A robot's wrist swings its tool through 90 degrees. An air cylinder moves a rack, and this gear turns the wrist's shaft.

- Cylinder: 40 mm of stroke, 754 N of push.
- At least 17.5 N m is needed to hold the load in a fast lift.
- Rack: module 1.5, 20 degrees, 14 mm wide. Its distance from the shaft will follow the gear.
- Shaft: 15.01 mm, ground, with a 5 × 5 × 20 mm key standing to 9.5 mm from the axis.
- Gear and hub run in a pocket 24 mm wide, between two bearings.
- Greased, and hit against end stops every cycle.
- 300 a year.

Torque and stroke leave a narrow choice. Holding 17.5 N m with 754 N takes a pitch radius of at least 23.2 mm. A quarter turn within 40 mm of stroke allows at most 25.5 mm. At module 1.5 that means 31 to 33 teeth. I take 32: 24 mm radius, 18.1 N m and 37.7 mm of rack travel.

The teeth are 14 mm wide like the rack. At full push their roots see about 754 / (14 × 1.5 × 0.36) = 100 MPa, modest for 42CrMo4. They are cut 0.1 mm thin for backlash and nitrided against wear.

A 26 mm hub runs out on both sides to 23.6 mm overall. It carries the key over its full length and leaves 0.2 mm to each pocket wall. The 15.02 mm bore is ground after nitriding, so it slides onto the shaft with hardly any play.

The part in build123d (millimetres):

```python
"""Wrist pinion."""

import math
from build123d import *

LEAD_IN = 0.5
KEY_W = 5
WRIST_POCKET = 24
MODULE = 1.5
PINION_TEETH = 32
GEAR_W = 14
BACKLASH = 0.1
PINION_HUB = 26
SHAFT_SEAT = 15.02
PINION_KEYWAY = 9.8
PINION_R = MODULE * PINION_TEETH / 2
Z = Vector(0, 0, 1)
CUT = Mode.SUBTRACT
ON_BASE = (Align.CENTER, Align.CENTER, Align.MIN)


def slab(sketch, start, end, on=Plane.XY, mode=Mode.ADD):
    """Extrudes a sketch, or several, between two heights over a plane."""
    faces = sketch if isinstance(sketch, list) else [sketch]
    extrude([on.offset(start) * face for face in faces], amount=end - start, dir=on.z_dir, mode=mode)


def block(x0, x1, y0, y1, z0, z1, mode=Mode.ADD):
    with Locations(((x0 + x1) / 2, (y0 + y1) / 2, (z0 + z1) / 2)):
        Box(abs(x1 - x0), abs(y1 - y0), abs(z1 - z0), mode=mode)


def boss(points, way, d, length, mode=Mode.ADD):
    with Locations(*[Plane(p, z_dir=way) for p in points]):
        Cylinder(d / 2, length, align=ON_BASE, mode=mode)


def drill(points, way, d, depth):
    boss(points, way, d, depth, CUT)


def seat(point, way, d, depth):
    """A bore with a lead-in at the end where it starts."""
    drill([point], way, d, depth)
    with Locations(Plane(point, z_dir=way)):
        Cone(d / 2 + LEAD_IN, d / 2, LEAD_IN, align=ON_BASE, mode=CUT)


def gear_sketch():
    """Involute teeth of 20 degrees, one of them on +x."""
    pressure = math.radians(20)
    base, root, tip = PINION_R * math.cos(pressure), PINION_R - 1.25 * MODULE, PINION_R + MODULE

    def flank(tooth, side, r):
        roll = math.acos(min(base / r, 1))
        half = (math.pi * MODULE / 2 - BACKLASH) / (2 * PINION_R) + math.tan(pressure) - pressure - math.tan(roll) + roll
        angle = tooth * math.tau / PINION_TEETH + side * half
        return r * math.cos(angle), r * math.sin(angle)

    radii = [base + (tip - base) * k / 4 for k in range(5)]
    with BuildSketch() as gear:
        with BuildLine():
            for k in range(PINION_TEETH):
                for side in (-1, 1):
                    Spline(*[flank(k, side, r) for r in radii])
                Line(flank(k, -1, tip), flank(k, 1, tip))
                Polyline(flank(k, 1, base), flank(k, 1, root), flank(k + 1, -1, root), flank(k + 1, -1, base))
        make_face()
    return gear.sketch.face()


teeth, half = gear_sketch(), WRIST_POCKET / 2 - 0.2
with BuildPart() as pinion:
    slab(teeth, -GEAR_W / 2, GEAR_W / 2)
    boss([(0, 0, -half)], Z, PINION_HUB, 2 * half)
    seat((0, 0, half), -Z, SHAFT_SEAT, 2 * half)
    block(0, PINION_KEYWAY, -KEY_W / 2, KEY_W / 2, -half, half, CUT)  # keyway, DIN 6885

result = pinion.part
```
